- Reinforces the hinge of a light plastic door, 1.48 m wide, and ends its swing at 120 degrees.
- Datum: the hinge axis, upright.
- The door's rib, ABS, 8 thick and about 34 wide, lies on top of this part. M6 x 16 screws with 1.6 mm washers come down through it.
- The hinge is a shoulder screw, 9.98 in diameter, with 16 between head and lug for this part and the rib together.
- A fixed steel check stands beside the axis. Its face lies on a ray from the axis, from 23 to 52 out, 60 degrees from the rib's line when the door is shut.
- Someone may push the open door with 100 N at its far edge, 1.44 m from the axis; two of these parts share that.
- Indoors; 60 a year.

ABS would wear at the screw and crack at the stop, so steel does both jobs. The leaf is 6 mm S235, laser cut and zinc plated. With the 8 mm rib it leaves 2 mm of play under the screw's head. The 10.1 mm hole runs on the shoulder.

The arm is 30 mm wide and reaches 112 mm along the rib, with M6 threads at 32 and 96 mm. The rib needs no nuts.

On the far side a tail reaches 38 mm past the axis. It has only half the arm's width, so its striking edge lies on a line through the axis and meets the check flat. A push of 100 N gives each leaf 72 N m, or 2.4 kN at the check, and about 160 MPa at the tail's root. S235 takes that without bending.

The model, in CadQuery:

```python
"""Hinge leaf."""

import cadquery as cq

LEAF_T, LEAF_W, LEAF_L, LEAF_TAIL, LEAF_SCREWS = 6, 30, 112, 38, [(-32, 0), (-96, 0)]  # a steel leaf under each rib; its tail meets a check at full swing

half = LEAF_W / 2
leaf = (
    cq.Workplane("XY")
    .moveTo(-LEAF_L, -half)
    .lineTo(0, -half)
    .tangentArcPoint((half, 0), relative=False)
    .lineTo(LEAF_TAIL, 0)
    .lineTo(LEAF_TAIL, half)
    .lineTo(-LEAF_L, half)
    .close()
    .extrude(LEAF_T)
    .faces(">Z").workplane(origin=(0, 0, 0))
    .hole(10.1)
    .faces(">Z").workplane(origin=(0, 0, 0))
    .pushPoints(LEAF_SCREWS)
    .hole(6)
)

result = leaf
```
